- Closes over the left eye of an animated figure, and passes its movement on to the right lid.
- Datum: the eye's centre; x outward, y to the rear, z up. The eye is a ball of 27 mm radius that looks along x.
- The lid turns 60° about a fixed 4 mm pin along y, which ends at y = -27.5 and 32.5.
- Two links, 3 mm thick, run in the plane y = 35.5 on shoulder screws with M3 threads. With the lid open, the drive link's screw is at x = -12.9, z = 15.3, and the tie link's at x = 6.8, z = -18.8.
- The socket round the eye has a radius of 31.5 mm. Behind the eye there is room from y = 25 to 43, 12 mm outward and 26 mm up and down.
- Drive torque: 0.9 N m. Damp, outdoors. 12 a year.

A thin ball-shaped shell with two lever arms on its back would need an awkward mould, and only 12 are made. Printed in PA12 it comes out in one piece, tough enough for the links' pull of 0.9 / 0.02 = 45 N.

The shell is 2 mm thick and spans 80° round the pin, more than the 60° of travel. It clears the eye by 0.9 mm and the socket by 1.6 mm.

Behind the eye a 6 mm thick ear carries both arms, 9 mm wide, with 4 mm holes for heat-set M3 inserts. The ear fills the space up to 2 mm from the links' middle plane.

The pin runs in 4.4 mm holes, at the ear and in a small boss in front. At 60 mm long, the pin enters that boss by only 0.2 mm, but the lid can slide 0.5 mm forward before its ear meets the eye, so the boss slips off the pin. The boss can't reach further in, as the eye is in its way. The ear can't guide the lid alone: with 0.4 mm of play on 5 mm of pin, the front leans by up to 0.4 / 5 x 55 = 4.4 mm, and the shell rubs on the eye. The pin's designer is therefore asked to lengthen it from 60 to 62.5 mm, to end at y = -30 in front and still at 32.5 behind. The boss is 3 mm deep and bored through to suit: the pin then stands 2.7 mm in it, or 2.2 mm with the lid slid forward, and supports both ends. The shell can then stray across the pin by only half the play, 0.2 mm. With the 0.5 mm of slide along it, that takes at most √(0.2² + 0.5²) = 0.54 mm of the shell's 0.9 mm from the eye, and leaves 0.36 mm. The lid isn't to be fitted on a 60 mm pin.

The part in CadQuery (millimetres):

```python
"""Left eyelid."""

import math
import cadquery as cq

EYE_R = 27
LID_LEVER = 20
LID_LEAN = 10
LID_EAR = 6
LID_PIN = 4

LID_PINS = [
    (-LID_LEVER * math.sin(math.radians(LID_LEAN + 30)), LID_LEVER * math.cos(math.radians(LID_LEAN + 30))),
    (LID_LEVER * math.sin(math.radians(30 - LID_LEAN)), -LID_LEVER * math.cos(math.radians(30 - LID_LEAN))),
]  # (x, z) on the open left lid

inside, hollow, outside = EYE_R + 0.5, EYE_R + 0.9, EYE_R + 2.9
y_hollow = math.sqrt(hollow**2 - 3**2)
y_outside = math.sqrt(outside**2 - 3**2)

lid = (
    cq.Workplane("XY")
    .moveTo(3, -y_outside)
    .threePointArc((outside, 0), (3, y_outside))
    .lineTo(3, y_hollow)
    .threePointArc((hollow, 0), (3, -y_hollow))
    .close()
    .revolve(80, (0, 0, 0), (0, -1, 0))
    .rotate((0, 0, 0), (0, -1, 0), 38)
)

# the front boss, for a pin that ends at y = -30
boss = cq.Workplane("XZ", origin=(0, -(inside - 0.2), 0)).circle(6).extrude(3)
lid = lid.union(boss)

back = cq.Workplane("XZ", origin=(0, inside, 0))
ears = back.circle(7).extrude(-LID_EAR)
for x, z in LID_PINS:
    ear = (
        back.center(x / 2, z / 2)
        .slot2D(LID_LEVER + 9, 9, math.degrees(math.atan2(z, x)))
        .extrude(-LID_EAR)
    )
    ears = ears.union(ear)
lid = lid.union(ears)

lid = lid.cut(cq.Workplane("XZ").circle((LID_PIN + 0.4) / 2).extrude(40, both=True))

# for an M3 heat-set insert
lid = lid.cut(back.pushPoints(LID_PINS).circle(4 / 2).extrude(-LID_EAR))

result = lid
```
